- The hinge of a hand tool's lever, which swings 26.6° at every squeeze.
- Datum (mm): the outer face of the body's far wall; distances run through the tool.
- Body: two aluminium walls, 0 to 4.4 and 23.6 to 28, with 9.0 holes.
- Lever: steel hub 18 wide between them, 9.1 hole.
- Held on the near side by a bought washer (5.3 x 12 x 1) and a DIN 6799 size 4 clip, 0.7 thick, in a 4.0 groove. The pin must not clamp the walls.
- Room: up to 5 beyond each outer face.
- Load: 8 kN across the pin, from the lever to both walls.
- Light grease, some damp. 20,000 a year.

Shear is no problem: 8,000/(2 × 63) = 63 MPa on an 8.96 mm pin. Bending asks more of it: 4,000 × (2.2 + 0.6 + 4.5) = 29,200 N·mm over a section modulus of 70.6 mm³ is 413 MPa, against a yield of about 600 MPa in the hardened pin's core. The diameter serves that and the aluminium walls, which see 4,000/(4.4 × 9) = 101 MPa in bearing.

The surface has to resist wear from the lever, so the pin is 16MnCr5, case hardened and ground, then zinc plated against damp. It is baked at about 200 °C straight after plating, or hydrogen could crack the hard case. At this volume it is cold headed from wire. The 12 mm head is upset. The thin end and its groove are turned before hardening: extruding 9 mm down to 5 mm would take the section down by 69%, far more than an open die does, and the washer needs a square shoulder.

The full diameter runs for 28.6 mm, 0.6 mm more than the body's width. The washer seats on the shoulder there, so the walls are never clamped. Beyond it a 5 mm end, 3.4 mm long, takes the washer and the clip, with 0.2 mm of play between them. The head is 2.7 mm high, so both ends stay within 5 mm of the body.

The model, in CadQuery:

```python
"""Pivot pin. z = 0 is the underside of its head, on the far wall's outer face; distances through the tool run toward -z."""

import cadquery as cq

HEAD_HALF = 14
CHAMFER = 0.5
PIVOT_D = 8.96
PIVOT_HEAD_D = 12
PIVOT_HEAD = 2.7
PIVOT_PLAY, CLIP_PLAY = 0.6, 0.2  # the washer seats on the pin's shoulder, clear of the body
PIVOT_END_D = 5
PIVOT_END = 3.4
WASHER = 1
CLIP_GROOVE_D = 4
CLIP_GROOVE = 0.75
PIVOT_SHANK = 2 * HEAD_HALF + PIVOT_PLAY
PIVOT_LENGTH, CLIP_DOWN = PIVOT_SHANK + PIVOT_END, PIVOT_SHANK + WASHER + CLIP_PLAY

head, shank, end = PIVOT_HEAD_D / 2, PIVOT_D / 2, PIVOT_END_D / 2
pin = (
    cq.Workplane("XZ")
    .polyline([(0, PIVOT_HEAD), (head - CHAMFER, PIVOT_HEAD), (head, PIVOT_HEAD - CHAMFER), (head, 0), (shank, 0),
               (shank, CHAMFER - PIVOT_SHANK), (shank - CHAMFER, -PIVOT_SHANK), (end, -PIVOT_SHANK),
               (end, CHAMFER - PIVOT_LENGTH), (end - CHAMFER, -PIVOT_LENGTH), (0, -PIVOT_LENGTH)])
    .close()
    .revolve(360, (0, 0), (0, 1))
)
groove = (
    cq.Workplane("XY", origin=(0, 0, -CLIP_DOWN))
    .circle(end)
    .circle(CLIP_GROOVE_D / 2)
    .extrude(-CLIP_GROOVE)
)

result = pin.cut(groove)
```
